A 400 V capacitor store sits in an open steel tray on a shuttle's floor, and needs closing on top and at both open ends so that nobody touches live parts; a fitter lifts the closure off for service. From the tray's middle and the floor's top face, the tray is 316 mm long between its walls' outer faces and 405 mm across its open ends, with flanges 131 mm high and M5 threads at ±173 and ±160 mm. The deck above comes down to 140 mm, and a bracket stands 208 mm from the middle, beyond one open end. 200 a year.

The tray already has two walls, so one sheet can close the rest: a flat top with both ends bent down. In 3 mm aluminium it weighs about 1.8 kg, against 5.4 kg in steel, which suits a piece that is lifted off by hand.

Height is the tight limit. The sheet and a low M5 head take 5.75 mm of the 9 mm between flange and deck, which leaves about 3 mm.

The bent ends stand 1.5 mm off the tray and reach 207 mm from the middle, 1 mm short of the bracket. They stop 2 mm above the floor, so the cover rests on the flanges alone. Its screw holes are 6.6 mm, to find four threads in a bent tray.

CAD program (FreeCAD, mm):

```python
"""Store cover. The origin lies on the tray's middle, 22 mm below the floor's top face; Z points up."""

import math

import FreeCAD as App
import Part
from FreeCAD import Vector

FLOOR_Z = 17
FLOOR_T = 5
BASE_Z = FLOOR_Z + FLOOR_T
STORE_L = 316
STORE_W = 405
STORE_TOP = 153
STORE_T = 3
STORE_FLANGE = 24
COARSE = {5: 6.6, 6: 7, 8: 10, 10: 12}  # where bent or rolled pieces must find their place
Y, Z = Vector(0, 1, 0), Vector(0, 0, 1)
BOTH = (-1, 1)


def square_of(x, y):
    return [(i * x, j * y) for i in BOTH for j in BOTH]


COVER_SCREWS = square_of(STORE_L / 2 + 15, 160)


def pierce(piece, d, depth, into, points):
    return piece.cut([Part.makeCylinder(d / 2, depth, Vector(*point), into) for point in points])


def fold(corner, out, up, width, leg, t, radius=None):
    """A bend and its flange. corner: the middle of the sharp outside corner; out: the way the sheet ran; up: the way the flange runs."""
    r = radius or t
    along = out.cross(up)
    start = corner - along * (width / 2)

    def point(x, y):
        return start + out * x + up * y

    def bend(radius):
        """The quarter arc from the sheet to the flange."""
        k = radius * math.sqrt(0.5)
        return Part.Arc(
            point(-r - t, r + t - radius),
            point(-r - t + k, r + t - k),
            point(-r - t + radius, r + t),
        ).toShape()

    section = Part.Wire([
        bend(r + t),
        Part.LineSegment(point(0, r + t), point(0, leg)).toShape(),
        Part.LineSegment(point(0, leg), point(-t, leg)).toShape(),
        Part.LineSegment(point(-t, leg), point(-t, r + t)).toShape(),
        bend(r),
        Part.LineSegment(point(-r - t, t), point(-r - t, 0)).toShape(),
    ])
    return Part.Face(section).extrude(along * width)


top, side = STORE_TOP + STORE_T, STORE_W / 2 + STORE_T + 1.5

length, width = STORE_L, 2 * (side - 2 * STORE_T)
sheet = Part.makeBox(length, width, STORE_T, Vector(-length / 2, -width / 2, STORE_TOP))

length, width = STORE_L + 2 * STORE_FLANGE, STORE_W - 30
flanges = Part.makeBox(length, width, STORE_T, Vector(-length / 2, -width / 2, STORE_TOP))
flanges = flanges.makeFillet(6, [e for e in flanges.Edges if abs(e.Length - STORE_T) < 1e-6])

folds = [fold(Vector(0, s * side, top), Y * s, Z * -1, STORE_L, top - BASE_Z - 2, STORE_T) for s in BOTH]
cover = sheet.multiFuse([flanges] + folds).removeSplitter()
cover = pierce(cover, COARSE[5], STORE_T, Z * -1, [(x, y, top) for x, y in COVER_SCREWS])

result = cover
Part.show(result)
```
